A folding drone arm swings between two cheeks of a fork. Each cheek holds its own short pin, because motor leads pass through the middle of the fold's axis.

Depths are from the cheek's outer face:

- Cheek: a flat boss of 16 mm, 6.8 mm thick, tapped M10 x 1 right through.
- A flanged bronze bush in the arm starts at 7.3 mm. Its flange is 1.5 mm thick and 12 mm across, its bore 6.05 mm, and it ends at 13.3 mm.
- The leads' space starts at 13.8 mm; nothing may enter it.
- The pin guides the arm sideways and limits its height.
- Side load: 1.1 kN at 11 mm depth, if the arm's separate lock carries nothing.
- Swung by hand through about 100°, a few times a day, in wet chemicals.
- Fitted and removed from outside with a hand tool. 1,600 a year.

At 1,600 a year, one turned piece can be screw, journal and thrust face together. I choose cold-drawn 303 stainless steel: it machines freely and runs in bronze without a coating.

The head, 14 x 2.5 mm, seats on the boss and so fixes the depth. The thread ends in a shoulder at 7.26 mm, 0.04 mm short of the bush's flange, which keeps the arm's height without pinching it. A relief under the head lets it seat fully. The 5.97 mm journal ends at 13.26 mm, clear of the leads.

The side load acts 3.74 mm beyond the shoulder: 1,100 x 3.74 / 20.9 mm³ = 197 MPa. That is near the yield of soft bar, which would leave no margin if the lock carries nothing, so the pin is turned from cold-drawn 303 with a yield of at least 350 MPa, 1.8 times this stress. It still bears this load only as a limit and relies on the lock in flight.

A 5 mm hexagon socket, 4 mm deep, takes the key and stops short of the journal.

The model, in CadQuery:

```python
"""Pivot pin, of cold-drawn 303 with a yield of at least 350 MPa. Screwed into a cheek up to its head, with threadlocker."""

import math

import cadquery as cq

PIN_D, PIN_PLAY, PIN_HEAD, PIN_HEAD_T, PIN_KEY, PIN_KEY_PLAY, PIN_KEY_DEPTH = 6, 0.03, 14, 2.5, 5, 0.06, 4  # a short pin in each cheek leaves the fold's axis free for the leads
PIN_THREAD = 10
PIN_RELIEF = 8.4
PIN_RELIEF_W = 1.5
PIN_END_PLAY = 0.04
PIN_SEAT = 22
BUSH_L = 4.5
BUSH_FLANGE_T = 1.5
EAR_HALF = 13.2  # like PIN_SEAT, from the arm's mid-height: the arm's face under the bush's flange

PIN_SHOULDER = PIN_SEAT - EAR_HALF - BUSH_FLANGE_T - PIN_END_PLAY  # under the head; the bush's flange runs on it
PIN_L, PIN_JOURNAL = PIN_SHOULDER + BUSH_FLANGE_T + BUSH_L, (PIN_D - PIN_PLAY) / 2
PIN_SHANK = [(PIN_JOURNAL - 0.5, -PIN_L), (PIN_JOURNAL, 0.5 - PIN_L), (PIN_JOURNAL, -PIN_SHOULDER), (PIN_THREAD / 2 - 0.6, -PIN_SHOULDER), (PIN_THREAD / 2, 0.6 - PIN_SHOULDER)]

relief = [(PIN_THREAD / 2, -PIN_RELIEF_W), (PIN_RELIEF / 2, -PIN_RELIEF_W), (PIN_RELIEF / 2, 0)]
key = (
    cq.Workplane("XY", origin=(0, 0, PIN_HEAD_T))
    .polygon(6, (PIN_KEY + PIN_KEY_PLAY) / math.cos(math.pi / 6))  # for an ISO 2936 key
    .extrude(-PIN_KEY_DEPTH)
)
pin = (
    cq.Workplane("XZ")
    .polyline([(0, -PIN_L), *PIN_SHANK, *relief, (PIN_HEAD / 2, 0), (PIN_HEAD / 2, PIN_HEAD_T), (0, PIN_HEAD_T)])
    .close()
    .revolve(360, (0, 0), (0, 1))
    .faces(">Z").edges().chamfer(0.5)
    .faces(">Z").workplane()
    .hole(PIN_KEY, PIN_KEY_DEPTH + 1)
    .cut(key)
)

result = pin
```
